Two depth cameras look ahead from a delivery robot. One stands on a level plate low in the front and looks 15 degrees up; the other hangs under a level plate near the top and looks 15 degrees down. We'd like one bracket for both. The camera is 42 × 42 × 23 mm, weighs 60 g and has two M3 threads in its back, 20 mm apart, one above the other. Measured from the plate's face and from a line through two M4 threads in it, 28 mm apart across the robot, the middle of the camera's back is 47.5 mm away from the plate and 17 mm ahead. Aim matters more than strength. 600 a year.

Turned upside down, a bracket that tips its camera 15 degrees up tips it 15 degrees down. One piece with a single fold therefore serves both places, if it is symmetric from side to side.

It is 2 mm 5052, laser cut, with a 38 mm foot and a leg that leans back 15 degrees. The fold alone sets the tilt, so there is no tilt to adjust or to slip. The screws' play still matters to the aim: 0.5 mm in 28 lets the bracket turn 1 degree either way on the plate, and 0.4 mm in 20 lets the camera roll a little over 1 degree on the leg. So while the screws are tightened, the bracket is pushed back and the camera to one side, until both screws of each pair touch their holes. At 46 mm the bracket is 2 mm wider than the camera on each side. For 60 g that is ample.

The foot points back, away from the camera, so its two M4 screws can be reached with the camera in place. They have 4.5 mm holes, 28 mm apart. The leg has two 3.4 mm holes, 20 mm apart, and ends 16 mm above the camera's middle, just past the upper screw.

It sits out of sight indoors, so it is only tumbled and left bare.

The part in FreeCAD (millimetres):

```python
"""Camera bracket, drawn where it stands in the robot for the lower camera: z is up and -x ahead.
The plate's face lies at z = 281, and the line through its two threads at x = -361."""

import math
import FreeCAD as App
import Part
from FreeCAD import Vector


def sin(angle): return math.sin(math.radians(angle))


def cos(angle): return math.cos(math.radians(angle))


def tan(angle): return math.tan(math.radians(angle))


LEFT = Vector(0, -1, 0)
SIDES = (-1, 1)
DRAFT = 3
CLEAR = {3: 3.4, 4: 4.5, 5: 5.5, 6: 6.6, 8: 9}
BASE_L = 416
PAN_Z = 278
PAN_T = 3
PAN_TOP = PAN_Z + PAN_T
RECESS_Z = 300
RECESS_LEAN = 15
WINDOW_UP = 37
CAMERA = (42, 23)
CAMERA_BACK = 5
BRACKET_T, CAMERA_FOOT = 2, [(-361, -14), (-361, 14)]


def folded(points, t, r):
    """The section of bent sheet: one face runs through the points, the metal lies to their left, r is the inner radius."""
    start, corner, end = points
    a, b = (corner - start).normalize(), (end - corner).normalize()
    left_a, left_b = Vector(-a.z, 0, a.x), Vector(-b.z, 0, b.x)
    centre = corner + (left_a + left_b) * ((r + t) / (1 + a.dot(b)))
    middle = (left_a + left_b).normalize()
    near = [centre - d * (r + t) for d in (left_a, middle, left_b)]
    far = [centre - d * r for d in (left_b, middle, left_a)]
    start_far, end_far = start + left_a * t, end + left_b * t
    edges = [
        Part.LineSegment(start, near[0]),
        Part.Arc(*near),
        Part.LineSegment(near[2], end),
        Part.LineSegment(end, end_far),
        Part.LineSegment(end_far, far[0]),
        Part.Arc(*far),
        Part.LineSegment(far[2], start_far),
        Part.LineSegment(start_far, start),
    ]
    return Part.Face(Part.Wire([e.toShape() for e in edges]))


def pegs(d, z0, z1, spots=((0, 0),), on=App.Placement()):
    axis = on.Rotation.multVec(Vector(0, 0, 1))
    return [Part.makeCylinder(d / 2, z1 - z0, on.multVec(Vector(x, y, z0)), axis) for x, y in spots]


RECESS = App.Placement(
    Vector(-BASE_L + (RECESS_Z - PAN_Z) * tan(DRAFT), 0, RECESS_Z),
    App.Rotation(LEFT, Vector(sin(RECESS_LEAN), 0, cos(RECESS_LEAN)),
                 Vector(-cos(RECESS_LEAN), 0, sin(RECESS_LEAN)), "ZXY"))  # x across, y up the slope
CAMERA_SEAT = RECESS * App.Placement(Vector(0, WINDOW_UP, -CAMERA_BACK - CAMERA[1]), App.Rotation())
CAMERA_BOLTS = [(0, s * 10) for s in SIDES]

top, t = CAMERA_SEAT.multVec(Vector(0, 16, 0)), BRACKET_T
half_width = CAMERA[0] / 2 + 2
section = folded([
    top,
    Vector(top.x - (top.z - PAN_TOP) * tan(RECESS_LEAN), 0, PAN_TOP),
    Vector(CAMERA_FOOT[0][0] + 8, 0, PAN_TOP),
], t, t)
bracket = section.translated(LEFT * -half_width).extrude(LEFT * (2 * half_width))
bracket = bracket.cut(pegs(CLEAR[4], PAN_TOP - 1, PAN_TOP + t + 1, CAMERA_FOOT)
                      + pegs(CLEAR[3], -t - 1, 1, CAMERA_BOLTS, CAMERA_SEAT))

result = bracket
Part.show(result)
```
